- Where a robot's turning arm column leaves the hull, this piece clamps the turret to the deck and keeps rain out.
- Datum: the deck's top face, on the column's axis.
- Column: Ø72 mm, turning ±180° at up to 30°/s.
- Seal to be carried: 72 × 80 × 4 mm, clear of water standing on the deck.
- Deck: 8 mm thick, with a Ø76 hole for the column and eight Ø6.6 holes on Ø108 mm. Under it lies a Ø120 flange with M6 threads, 11 mm deep.
- Load: 230 N m of tilt between turret and deck.
- Room: 75 mm radius and nothing above for 80 mm while the robot's main switch is on. Switched off, its lever's Ø26 knob comes within 58 mm of the axis at 22 mm above the deck; its lowest point, 9 mm above the deck, is 70 mm from the axis.
- Yearly need: 25, used outdoors.

Tilt pulls the most loaded screw with 2 × 230 / (8 × 0.054) = 1.1 kN, which is light for an M6. The flange is there to spread it: Ø120 like the one below, and 14 mm thick. An M6 × 30 then reaches 8 mm into the thread. The flange can't be wider: switched off, the main switch's knob stops 1 mm from its rim.

Inside the screws a Ø94 boss rises to 22 mm. The seal sits in an Ø80 recess in its top, from 17 mm up, so water on the deck has to climb to reach the lip. The screw heads end at 20 mm, below the boss, with 2 mm between them and its wall. The bore is Ø74, 1 mm clear of the column. The seal closes only that gap. Water could still creep under the foot to the deck's Ø76 hole, or down the screws, so the foot and the screw heads are set in sealant.

Every surface is round, so it is turned from 6061 bar in a lathe, drilled with eight holes and anodised.

The part in CadQuery (millimetres):

```python
"""Turret collar."""

import cadquery as cq

COLLAR_D, COLLAR_H, COLLAR_SCREW_R = 120, 20, 54
COLUMN_D = 72

CLEAR = {2: 2.4, 3: 3.4, 4: 4.5, 5: 5.5, 6: 6.6, 8: 9}


def make_turret_collar():
    r = COLUMN_D / 2
    return (
        cq.Workplane("XZ")
        .polyline([
            (r + 1, 0),
            (COLLAR_D / 2, 0),
            (COLLAR_D / 2, COLLAR_H - 6),
            (47, COLLAR_H - 6),
            (47, COLLAR_H + 2 - 2),
            (47 - 2, COLLAR_H + 2),
            (r + 4 + 0.5, COLLAR_H + 2),
            (r + 4, COLLAR_H + 2 - 0.5),
            (r + 4, COLLAR_H - 3),
            (r + 1, COLLAR_H - 3),
        ])
        .close()
        .revolve(360, (0, 0, 0), (0, 1, 0))
        .copyWorkplane(cq.Workplane("XY", origin=(0, 0, COLLAR_H - 6)))
        .polarArray(COLLAR_SCREW_R, 22.5, 360, 8)
        .hole(CLEAR[6], COLLAR_H)
    )


result = make_turret_collar()
```
